We need the front plate that frames the touch display of a laboratory balance and carries it. It is glued into a recess in the bezel, 2 mm deep. Take the middle of the recess's front edge, at its floor, as the datum. There the recess is 159.8 mm wide in front, 163.8 mm at the rear and 84.4 mm long. Its corner radii are 6.8 mm in front and 2.3 mm behind. The rear wall leans back 24 degrees, the others about 1 degree. The floor is only a ledge, 1.3 mm wide all round; inside it the bezel is open for the display's body. Four bosses, 5.4 mm across, end level with the ledge, 68 mm to either side of the middle and 14.9 and 68.9 mm behind the datum.

The display's glass is 96 x 63 mm, centred 41.9 mm behind the datum, and rises 2 mm from the level of the recess floor. Its body behind the glass is 104 x 70 mm and is bonded to the back of your part; it weighs 70 g. Fingers press with about 1 N. Users wipe the face with 70% ethanol, and drips run down it. 4,000 a year.

The face has to end level with both the display's glass and the bezel, so the plate is 2 mm thick, the full depth of the recess. I mould it in PC-ABS, gated on the underside where no mark shows, 58 mm to one side of the middle: there the stub lies between the display's body and the bosses, clear of the ledge, and can't hold the plate up.

Its outline follows the recess with 0.2 mm of play all round, including the rear edge that leans back 24 degrees. That keeps the joint narrow over the whole depth, and the plate still drops straight in.

The window is 96.6 x 63.6 mm, 0.3 mm clear of the glass on each side, with 1 degree of draft. The display's body is larger than the window, which leaves a land for adhesive 3.7 mm wide at the sides and 3.2 mm in front and behind. That easily holds 70 g and closes the gap to drips. There are no screws or clips, so the face is smooth to wipe.

CAD program (CadQuery, mm):

```python
"""Fascia. The datum, the middle of the recess's front edge at its floor, lies at (0, 1.1, 6); Z points out of the face."""

from math import radians, tan
import cadquery as cq

mould_draft = 1
slope = 23
bezel_l = 84
bezel_h = 8
bezel_front = 81
bezel_rear = 83
bezel_r = 8
fascia_t, fascia_inset = 2, 1.2
screen, screen_at = (96, 63), (0, 43)


def bezel_plan(height, inset=0):
    """The bezel's outline at a height, moved in by the inset; the rear wall leans back 24 degrees, the others 1 degree."""
    i, back = inset - height * tan(radians(mould_draft)), bezel_l + height * tan(radians(slope + 1)) - inset
    front_u, rear_u = bezel_front - i, bezel_rear - i
    return (
        cq.Sketch()
        .polygon([(front_u, i), (rear_u, back), (-rear_u, back), (-front_u, i), (front_u, i)])
        .vertices("<Y")
        .fillet(bezel_r - inset)
        .reset()
        .vertices(">Y")
        .fillet(3.5 - inset)
        .reset()
        .moved(cq.Location(cq.Vector(0, 0, height)))
    )


window = (
    cq.Workplane("XY", origin=(*screen_at, bezel_h))
    .placeSketch(cq.Sketch().rect(screen[0] + 0.6, screen[1] + 0.6).vertices().fillet(0.8).reset())
    .extrude(-fascia_t, taper=mould_draft)
)

fascia = (
    cq.Workplane("XY")
    .placeSketch(bezel_plan(bezel_h - fascia_t, fascia_inset + 0.2), bezel_plan(bezel_h, fascia_inset + 0.2))
    .loft(ruled=True)
    .cut(window)
)

result = fascia
```
